- Sets the preload of a pair of tapered roller bearings in a robot's elbow, one at each bearing.
- It lies between the bearing's outer ring, 125 across in a bore of the same size, and the end of a cap's spigot, 124.9 across with a 114 bore.
- The bearing's cage turns inside 114 and must not be touched.
- The outer ring lies 26 below the ear's face and the spigot enters 25.5. Casting and bearing tolerances shift that gap from one robot to the next.
- Six M8 screws press the cap down. Grease all round.
- 400 fitted a year.

What counts here is an exact thickness, and rolled strip has that already. I cut a plain ring by laser from stainless spring steel 301, which is hard enough to keep its thickness under the cap's pressure.

The nominal thickness is 0.5 mm, the gap that the drawing leaves. The fitter picks from a set in steps of 0.05 until the pair has its preload, so no casting has to be machined to match.

The outside is 124.6 mm, 0.2 clear of the bore all round, so it drops in without jamming. The bore is 114 mm, the same as the cap's, so the ring is backed right to its inner edge and stays off the cage. That leaves a face 5.3 mm wide.

The part in build123d (millimetres):

```python
"""Elbow shim."""

import math
from typing import NamedTuple
from build123d import *

def outline(points, at=Plane.XY):
    """A face through the corners (u, v), or (u, v, radius) where they are rounded."""
    points = [p for k, p in enumerate(points) if math.dist(p[:2], points[k - 1][:2]) > 1e-6]
    spots = [Vector(*p[:2]) for p in points]
    ends, edges = [], []
    for k, here in enumerate(spots):
        radius = points[k][2] if len(points[k]) > 2 else 0
        back, on = (spots[k - 1] - here).normalized(), (spots[(k + 1) % len(spots)] - here).normalized()
        half = math.radians(back.get_angle(on)) / 2
        reach = radius / math.tan(half)
        ends.append((here + back * reach, here + (back + on).normalized() * (radius / math.sin(half) - radius) if radius else None, here + on * reach))
    for k, (start, crown, end) in enumerate(ends):
        if crown is not None:
            edges.append(Edge.make_three_point_arc(start, crown, end))
        if (ends[(k + 1) % len(ends)][0] - end).length > 1e-6:
            edges.append(Edge.make_line(end, ends[(k + 1) % len(ends)][0]))
    return Face(Wire(edges)).transform_shape(at.reverse_transform)


class Pivot(NamedTuple):
    """An ear with its seal, tapered roller bearing and cap; places are measured from the link's middle plane."""

    face: float
    bearing: tuple  # bore, outside, width
    bearing_at: float
    seal: tuple  # shaft, outside, width
    seal_at: float
    inside: float
    cap: tuple  # diameter, thickness
    screw: int
    circle: float
    abutment: float  # bore of the shim ring and of the cap, which clears the bearing's cage


SHIM = 0.5  # picked in steps of 0.05 until the pair of bearings has its preload
ELBOW_PIVOT = Pivot(205, (80, 125, 29), 150, (95, 120, 12), 124, 116, (172, 15), 8, 156, 114)


class Blank(NamedTuple):
    """A flat piece: its outline (or its diameter), round holes (u, v, d) and windows."""

    thick: float
    rim: list
    holes: list
    windows: list = []


def shim_blank(pivot):
    return Blank(SHIM, pivot.bearing[1] - 0.4, [(0, 0, pivot.abutment)])


blank = shim_blank(ELBOW_PIVOT)

with BuildPart() as piece:
    with BuildSketch():
        if isinstance(blank.rim, list):
            add(outline(blank.rim))
        else:
            Circle(blank.rim / 2)
        for u, v, d in blank.holes:
            with Locations((u, v)):
                Circle(d / 2, mode=Mode.SUBTRACT)
        for window in blank.windows:
            add(outline(window), mode=Mode.SUBTRACT)
    extrude(amount=blank.thick)

result = piece.part
```
